This is the mounting end of a small servo motor, which centres the motor on a machine and holds its fixed bearing and shaft seal. Measured from the mounting face: the machine has a 40 mm bore in front and four M5 bolts on a 63 mm circle, at the corners of a 55 mm square; a 22 × 4 mm seal starts 2.5 mm behind; a 26 mm bearing, 8 mm wide, lies 9.5 to 17.5 mm behind; a 50 mm square housing with a 46.2 mm bore starts 7 mm behind, with M3 threads at ±14, ±21.5 mm. The winding starts 21.5 mm behind, and its leads 19.5 mm behind, outside a 34 mm circle. The bearing brings 132 N radially and up to 60 N forward, and the motor reacts 1.2 N m. Water jets strike the joint. We need 1,500 a year.

Four round fits have to share one axis here: pilot, seal bore, bearing seat and housing spigot. That makes it a turned part, from 55 mm square 6061-T6 bar. A 1 mm web with a 19 mm hole stands behind the seal, so the bearing seat has to be cut from the back, and the second chucking must run true to the pilot.

The bearing seat is 25.99 mm, a light press. Its shoulder takes the forward push, and a groove for a 26 mm circlip stops the ring going back. The hub round it is 33 mm, which leaves 2.9 mm of wall over the groove and clears the leads.

A 5 mm spigot with 0.03 mm play centres the housing and carries an O-ring groove. The plate is 7 mm thick; M3 heads sink 3.6 mm into it, below the mounting face. Corners turned to 74 mm leave 2.6 mm outside the bolt holes.

The model, in FreeCAD:

```python
"""Front flange."""

from math import cos, radians, sin

import FreeCAD as App
import Part
from FreeCAD import Vector

FLANGE = 55
FLANGE_T = 7
FLANGE_CORNER_D = 74
PILOT_D, PILOT_H = 40, 2.5  # j6
BOLT_CIRCLE, BOLT_HOLE = 63, 5.8  # for M5
LEAD_IN = 0.5
EDGE = 0.3
FRONT_BORE = 46.2
SPIGOT_L, SPIGOT_PLAY = 5, 0.03
RING_GROOVE_W = 2
RING_GROOVE_H = 1.2
RING_GROOVE_AT = 1.5
M3 = (3, 0.5, 3.4)
SCREW_NEAR, SCREW_FAR = 14, 21.5
COUNTERBORE_D = 6.5
FLANGE_SINK = 3.6
SEAL_D, SEAL_W, SEAL_X = 22, 4, -2.5
WEB_D, WEB_T, RELIEF_D = 19, 1, 23
FRONT_BEARING, FRONT_BEARING_X = (10, 26, 8), -9.5  # 6000, the fixed bearing
SEAT_GRIP = 0.01
BORE_CLIP = (27.2, 1.3, 1.2)  # DIN 472 26: groove diameter, groove width, thickness
FRONT_HUB_D, FRONT_HUB_X = 33, -20.5
FRONT_SHOULDER_X = FRONT_BEARING_X - FRONT_BEARING[2]
FRONT_SEAT_D = FRONT_BEARING[1] - SEAT_GRIP


def polar(r, angle):
    return r * cos(radians(angle)), r * sin(radians(angle))


def corners(a, b):
    return [(a, b), (-a, b), (-a, -b), (a, -b)]


BOLT_HOLES = [polar(BOLT_CIRCLE / 2, 45 + 90 * k) for k in range(4)]
FLANGE_SCREWS = corners(SCREW_NEAR, SCREW_FAR)


def half_section(points):
    """The section of a round piece from (radius, z) points."""
    outline = [Vector(r, 0, z) for r, z in points]
    return Part.Face(Part.makePolygon(outline + outline[:1]))


def spigot(bore, z, way):
    """Outline of a spigot with its O-ring groove and lead-in, from its root at z."""
    r, groove = (bore - SPIGOT_PLAY) / 2, bore / 2 - RING_GROOVE_H
    near, far = RING_GROOVE_AT, RING_GROOVE_AT + RING_GROOVE_W
    steps = [(r, 0), (r, near), (groove, near), (groove, far), (r, far), (r, SPIGOT_L - LEAD_IN), (r - LEAD_IN, SPIGOT_L)]
    return [(radius, z + way * along) for radius, along in steps]


def hole(x, y, radius, depth):
    """A hole going down from z = 0."""
    return Part.makeCylinder(radius, depth, Vector(x, y, 0), Vector(0, 0, -1))


def hole_edge(x, y, radius):
    """The 45 degree chamfer at the mouth of a hole."""
    return Part.makeCone(radius + EDGE, radius, EDGE, Vector(x, y, 0), Vector(0, 0, -1))


corner, pilot, hub = FLANGE_CORNER_D / 2, PILOT_D / 2, FRONT_HUB_D / 2
seat, seal, seal_floor = FRONT_SEAT_D / 2, SEAL_D / 2, SEAL_X - SEAL_W
flange = half_section([
    (seal + EDGE, PILOT_H), (pilot - LEAD_IN, PILOT_H), (pilot, PILOT_H - LEAD_IN), (pilot, 0),
    (corner - LEAD_IN, 0), (corner, -LEAD_IN), (corner, -FLANGE_T), *spigot(FRONT_BORE, -FLANGE_T, -1),
    (hub, -FLANGE_T - SPIGOT_L), (hub, FRONT_HUB_X + LEAD_IN), (hub - LEAD_IN, FRONT_HUB_X),
    (seat + LEAD_IN, FRONT_HUB_X), (seat, FRONT_HUB_X + LEAD_IN),
    (seat, FRONT_SHOULDER_X - BORE_CLIP[1]), (BORE_CLIP[0] / 2, FRONT_SHOULDER_X - BORE_CLIP[1]),
    (BORE_CLIP[0] / 2, FRONT_SHOULDER_X), (seat, FRONT_SHOULDER_X), (seat, FRONT_BEARING_X),
    (RELIEF_D / 2, FRONT_BEARING_X), (RELIEF_D / 2, seal_floor - WEB_T), (WEB_D / 2, seal_floor - WEB_T),
    (WEB_D / 2, seal_floor), (seal, seal_floor), (seal, PILOT_H - 2 * EDGE),
]).revolve(Vector(0, 0, 0), Vector(0, 0, 1), 360)
flange = flange.common(Part.makeBox(FLANGE, FLANGE, FLANGE, Vector(-FLANGE / 2, -FLANGE / 2, -FLANGE / 2)))
for x, y in BOLT_HOLES:
    flange = flange.cut(hole(x, y, BOLT_HOLE / 2, FLANGE_T))
    flange = flange.cut(hole_edge(x, y, BOLT_HOLE / 2))
for x, y in FLANGE_SCREWS:
    flange = flange.cut(hole(x, y, COUNTERBORE_D / 2, FLANGE_SINK))
    flange = flange.cut(hole_edge(x, y, COUNTERBORE_D / 2))
    flange = flange.cut(hole(x, y, M3[2] / 2, FLANGE_T))

result = flange.removeSplitter()
Part.show(result)
```
